- Connects a cross tube to a landing skid, so that the drone's two skids do not spread in a hard landing.
- Skid: straight tube, 18 mm outside. This part is slid along it to the middle.
- Cross tube: 10 mm outside, square to the skid and level with its axis; it ends 13 mm from that axis.
- The ground is 13.5 mm below the skid's axis while the skid is unloaded; this part must clear it then.
- Pull along the cross tube: at most 136 N, from 420 N on a skid whose legs splay 18°.
- Both tubes are thin-walled and should not be drilled here.
- Wet ground, grit; 200 a year.

With no holes allowed in the tubes, both joints are bonded, and the part's work is to give glue enough area.

A ring goes round the skid. Its bore is 18.2 mm, which leaves 0.2 mm for glue and lets it slide into place. Outside it is 24 mm, so it stays 1.5 mm off the ground until the skid bends under load. It is 14 mm long along the skid.

From the ring a square tail, 14 × 14 mm, reaches 34 mm from the skid's axis. A 10.2 mm socket holds the last 21 mm of the cross tube. That bond has π × 10 × 21 = 660 mm², so 136 N is only 0.2 MPa. The socket's wall is 1.9 mm at its thinnest.

Radii of 5 mm lead from tail to ring. The outline is milled from 6061 bar, which needs no tooling at 200 a year, and tumbled.

The model, in CadQuery:

```python
"""Tie eye."""

import cadquery as cq

SKID_D = 18
TIE_D, EYE_D, EYE_T, EYE_TAIL, EYE_SEAT, EYE_PLAY = 10, 24, 14, 34, 13, 0.2

tail = cq.Workplane("XY").box(EYE_TAIL, EYE_T, EYE_T, centered=(False, True, True))
bore = (
    cq.Workplane("YZ")
    .workplane(offset=EYE_SEAT)
    .circle((TIE_D + EYE_PLAY) / 2)
    .extrude(EYE_TAIL)
)

eye = (
    cq.Workplane("XY")
    .circle(EYE_D / 2)
    .extrude(EYE_T / 2, both=True)
    .union(tail)
    .edges("|Z")
    .edges("<X")
    .fillet(5)
    .faces(">Z")
    .workplane(origin=(0, 0, 0))
    .hole(SKID_D + EYE_PLAY)
    .cut(bore)
)

result = eye
```
